This panel closes the right side of an engine hood. Datum: x from the machine's middle, y forward from the rear panel's outer face, z from the ground.

- Corner post: outer face at x 633; M8 threads at y 36, z 360, 565 and 780. M10 threads behind the rear panel at x 565, z 322 and 768; the panel must cover that joint.
- Upper rail: outer face at x 633, z 690 to 740, from y 62 forward; M6 threads at z 715, y 480, 700 and 920, shared with a fender that needs a flat backing along the rail.
- The lift-off lid's underside is at z 898 and needs support along this side.
- The hood's front wall ends at y 524; the hood's bottom edge is at z 300.
- At least 0.022 m² of free air opening. The nearest moving part is 195 mm inside.
- Rain, mud, engine vibration. 60 a year.

One folded sheet can do all the jobs listed. I use 2 mm DC01, laser-cut and folded, with no tooling for 60 a year.

The rear edge folds in as a 95 mm strip that laps the rear panel and takes the M10 screws. The top edge folds in as a 30 mm ledge at z 898, so the lid rests along its side. Both folds also stiffen the large flat wall. A tongue, 50 mm high, runs forward to y 960 along the rail and gives the fender its flat backing.

Of the nine slots, each 270 x 13 mm, the upper rail covers one and most of another. That leaves about 7.3 x 3,470 = 25,000 mm², or 0.025 m². At 13 mm wide they keep a hand out, and the moving parts are 195 mm behind, beyond a finger's reach. Laser-cut slots need no louvre tool. Clearance holes of 6.6, 9 and 11 mm let the panel settle on its three sizes of thread.

The part in CadQuery (millimetres):

```python
"""Side panel right."""

import math

import cadquery as cq

CLEAR = {3: 3.4, 4: 4.5, 6: 6.6, 8: 9, 10: 11, 12: 13.5}  # ISO 273 medium
TUBE = 50
HIGH_X, HIGH_Z = 608, 715
HIGH_UNDER = HIGH_Z - TUBE / 2
HIGH_TOP = HIGH_Z + TUBE / 2
HIGH_OUT = HIGH_X + TUBE / 2
ANGLE_LOW = 305
SKIN = 2
HOOD_X = HIGH_OUT + SKIN
HOOD_BOTTOM, CREASE, HOOD_TOP, SLOPE_RUN, HOOD_FRONT = 300, 820, 900, 110, 520
STRIP_X, STRIP_TOP = 540, 815
VENT_Y, VENT_L, VENT_W, VENT_LOW, VENT_PITCH, VENTS = 205, 270, 13, 552, 28, 9
LEDGE, TONGUE_END = 30, 960
DECK_T = 4

STRIP_SCREWS = [(565, z) for z in (ANGLE_LOW + 17, 768)]
SIDE_SCREWS = [(36, z) for z in (360, 565, 780)]
FENDER_SCREWS = [(y, HIGH_Z) for y in (480, 700, 920)]


def flange(plane, length, t, height):
    """A bend of inner radius t and a plain flange of that outside height.
    The plane's origin is the sharp outer corner, its x runs along the flange and its y along the wall."""
    r = 2 * t
    outer, inner = r - r * math.sqrt(0.5), r - t * math.sqrt(0.5)
    return (
        cq.Workplane(plane)
        .moveTo(0, r)
        .threePointArc((outer, outer), (r, 0))
        .lineTo(height, 0)
        .lineTo(height, t)
        .lineTo(r, t)
        .threePointArc((inner, inner), (t, r))
        .close()
        .extrude(length)
    )


top, start = HOOD_TOP - 3 * SKIN, SLOPE_RUN + 6
wall = cq.Workplane("YZ", origin=(HIGH_OUT, 0, 0))

panel = (
    wall.polyline([
        (SKIN, HOOD_BOTTOM), (HOOD_FRONT, HOOD_BOTTOM), (HOOD_FRONT, HIGH_UNDER), (TONGUE_END, HIGH_UNDER), (TONGUE_END, HIGH_TOP),
        (HOOD_FRONT + DECK_T, HIGH_TOP), (HOOD_FRONT + DECK_T, top), (SLOPE_RUN - 8, top), (SKIN, CREASE + 1),
    ])
    .close()
    .extrude(SKIN)
)
panel = panel.edges("|X").filter(lambda e: abs(e.Center().y - HOOD_FRONT) < 1).fillet(10)
panel = panel.edges("|X and >Y").fillet(6)

# the corner strip
strip = flange(
    cq.Plane(origin=(HOOD_X, -SKIN, STRIP_TOP), xDir=(-1, 0, 0), normal=(0, 0, -1)),
    STRIP_TOP - HOOD_BOTTOM, SKIN, HOOD_X - STRIP_X,
).faces("<X").edges("|Y").fillet(10)

# the lid lies on it
ledge = flange(
    cq.Plane(origin=(HOOD_X, HOOD_FRONT - 1, top + 2 * SKIN), xDir=(-1, 0, 0), normal=(0, -1, 0)),
    HOOD_FRONT - 1 - start, SKIN, LEDGE,
).faces("<X").edges("|Z").fillet(4)

panel = panel.union(strip).union(ledge)

vents = (
    wall.pushPoints([(VENT_Y, VENT_LOW + k * VENT_PITCH) for k in range(VENTS)])
    .slot2D(VENT_L, VENT_W)
    .extrude(SKIN)
)
strip_holes = (
    cq.Workplane("XZ", origin=(0, 1, 0))
    .pushPoints(STRIP_SCREWS)
    .circle(CLEAR[10] / 2)
    .extrude(SKIN + 2)
)
side_holes = wall.pushPoints(SIDE_SCREWS).circle(CLEAR[8] / 2).extrude(SKIN)
fender_holes = wall.pushPoints(FENDER_SCREWS).circle(CLEAR[6] / 2).extrude(SKIN)

result = panel.cut(vents).cut(strip_holes).cut(side_holes).cut(fender_holes)
```
